The inner part of each wing on a small foam aeroplane is hollowed from below to save weight. A cover must close the hollows and restore the flat underside.

Measured along that underside, x aft from the aeroplane's nose and y out from its centreline, in mm:
- The openings lie within x 252 to 371 and y 54 to 195. At the outer end the front one starts at x = 254.
- At the root a plug's pocket, open below, reaches to y = 51. The underside bends upward at y = 200.
- The underside is flat only from about x = 264 aft. Ahead of that it curves up, by 0.4 at x = 250.
- A spar clears the underside by 2.8. Two spar ties, 1.5 thick with round ends of 12 mm, centred at x = 280, y = 135 and 191, come as close as 1.3.
- Wings are left and right; one cover for both is preferred.
- Air load is slight, but the cover gets rubbed by grass.
- 6,000 a year.

The cover should weigh next to nothing and glue well to a foam wing, so it is foam sheet, cut on a steel-rule die. At 2 mm it lies flush in a shallow recess, except along its front edge, and stays 0.8 mm below the spar. At that edge the underside curves up and the sheet stands 0.4 mm proud, where grass can catch it. Before the wing is moulded, its recess must be made 0.4 mm deeper at the front edge, running out to nothing at x = 264; the soft sheet bends to follow it.

Its outline is the openings' outline plus about 3 mm all round: x 249 to 374, y 51 to 198. That margin is the glue ledge. The sheet starts where the plug's pocket ends and stops short of the bend at y = 200, so it has to bend only along its front edge. The corners have a 3 mm radius.

The ties come within 1.3 mm of the underside, less than the sheet's thickness. Two slots, 12 × 3 mm, let them stand in the panel instead of lifting it.

Since the sheet is flat and its edges are square, it fits the opposite wing when turned over, and one die makes both.

The part in FreeCAD (millimetres):

```python
"""Inner wing panel. The spar ties stand in its two slots."""

from math import cos, radians

import FreeCAD as App
import Part
from FreeCAD import Vector

CORNER_R = 3
SPAR_X = 280
TIE_Y = (135, 191)
TIE_EYES = (12, 9)
TIE_POCKET = 3
INCIDENCE = 4
PANEL_T = 2
INNER_PANEL = [(249, 51), (374, 51), (374, 198), (251, 198)]


def rounded(outline, radius):
    points = [Vector(x, y, 0) for x, y in outline]
    face = Part.Face(Part.makePolygon(points + points[:1]))
    solid = face.extrude(Vector(0, 0, PANEL_T))
    upright = [e for e in solid.Edges if e.BoundBox.ZLength > PANEL_T / 2]
    return solid.makeFillet(radius, upright)


def panel_x(x):
    """The distance along the underside of the wing, where a panel lies, for an x of the datum."""
    return x / cos(radians(INCIDENCE))


def slot(x, y, length, width, radius):
    x0, x1 = x - length / 2, x + length / 2
    y0, y1 = y - width / 2, y + width / 2
    return rounded([(x0, y0), (x1, y0), (x1, y1), (x0, y1)], radius)


sheet = rounded([(panel_x(x), y) for x, y in INNER_PANEL], CORNER_R)
for y in TIE_Y:
    sheet = sheet.cut(slot(panel_x(SPAR_X), y, TIE_EYES[0], TIE_POCKET, 1))

result = sheet
Part.show(result)
```
